Please design the piece that stops a pivot shaft from wandering or turning in a warehouse carrier's chassis.

Datum: the shaft's axis, and the outer face of the rib it lies in. The shaft is 25 mm thick and ends flush with that face, with an M5 thread 14 mm deep in its middle. The rib's hole opens to 26 mm at its chamfer. The rib is 9.5 mm thick and has a second M5 thread, right through, 26 mm from the axis.

An arm rocks on the shaft and its bushes may drag it round with up to 6.5 N m. There is little push along the axis. The piece has to come off from outside with a hex key. We need 400 a year; they live indoors, near the floor.

Two threads 26 mm apart and one flat plane: a flat plate with two holes keeps the shaft from wandering, but doesn't surely keep it from turning. The drag of 6.5 N m over 26 mm puts 250 N on the rib's screw, which is little for an M5. But the shaft's screw sits on the axis and passes the drag to the plate by friction alone. With 5 kN of clamping, a friction of 0.15 and a mean radius of 6 mm that is about 4.5 N m, 2 N m too little, and the rocking can work the screw loose.

So the plate has a third opening, a slot 4.2 mm wide and 5 mm long, 9 mm from the axis, on the side away from the rib's screw. It takes a 4 x 10 mm dowel pin that is pressed 6 mm deep into a reamed hole in the shaft's end. I ask the shaft's designer for that hole, 4 mm wide and 9 mm from the axis. The pin carries 720 N, or 57 N/mm² in shear, which is little for it, and ends 0.8 mm below the plate's outer face.

The slot runs toward the axis, because the sunk screws already centre the plate and a round hole could bind on the pin. Across the slot the pin has 0.2 mm of play, which lets the shaft turn by about 1.3°. A medium thread-locking glue on the shaft's screw keeps that from working it loose, and a hex key still undoes it.

Round the shaft the plate is a disc of 34 mm. It covers the 26 mm mouth of the hole with 4 mm to spare all round, so the shaft can't move inward. From there a 20 mm wide tongue with a round end runs to the second screw.

I take 4.76 mm mild steel, laser-cut. Both screw holes are countersunk for M5 from the outer face, so nothing stands proud of the plate. The sinks are 2.9 mm deep and leave 1.9 mm of straight hole below. M5 x 12 screws then reach 7.2 mm into shaft and rib. The blanks are tumbled to take off the laser's edge, and zinc-plated against damp from the floor.

The model, in build123d:

```python
"""Shaft keeper. Screwed to a rocker's shaft and to the outer rib; a pin in the shaft's end stands in its slot."""

from build123d import *

T5 = 4.76
CLEAR = {3: 3.4, 4: 4.5, 5: 5.5, 6: 6.6, 8: 9, 10: 11}
SINK = 2.24  # ISO 10642 head, in thread diameters
KEEPER_L = 26
KEEPER_W = 20
PIN_X = -9  # a 4 mm dowel pin in the shaft's end, which keeps the shaft from turning
PIN_SLOT = (5, 4.2)  # longer toward the axis, as the sunk screws centre the plate
CAP_D = 34


def sunk_holes(places, m, plane):
    with Locations(plane), Locations(*places):
        CounterSinkHole(CLEAR[m] / 2, SINK * m / 2, counter_sink_angle=90)


with BuildPart() as keeper:
    with BuildSketch():
        Circle(CAP_D / 2)
        with Locations((KEEPER_L / 2, 0)):
            SlotCenterToCenter(KEEPER_L, KEEPER_W)
        with Locations((PIN_X, 0)):
            SlotOverall(*PIN_SLOT, mode=Mode.SUBTRACT)
    extrude(amount=T5)
    sunk_holes([(0, 0), (KEEPER_L, 0)], 5, Plane.XY.offset(T5))

result = keeper.part
```
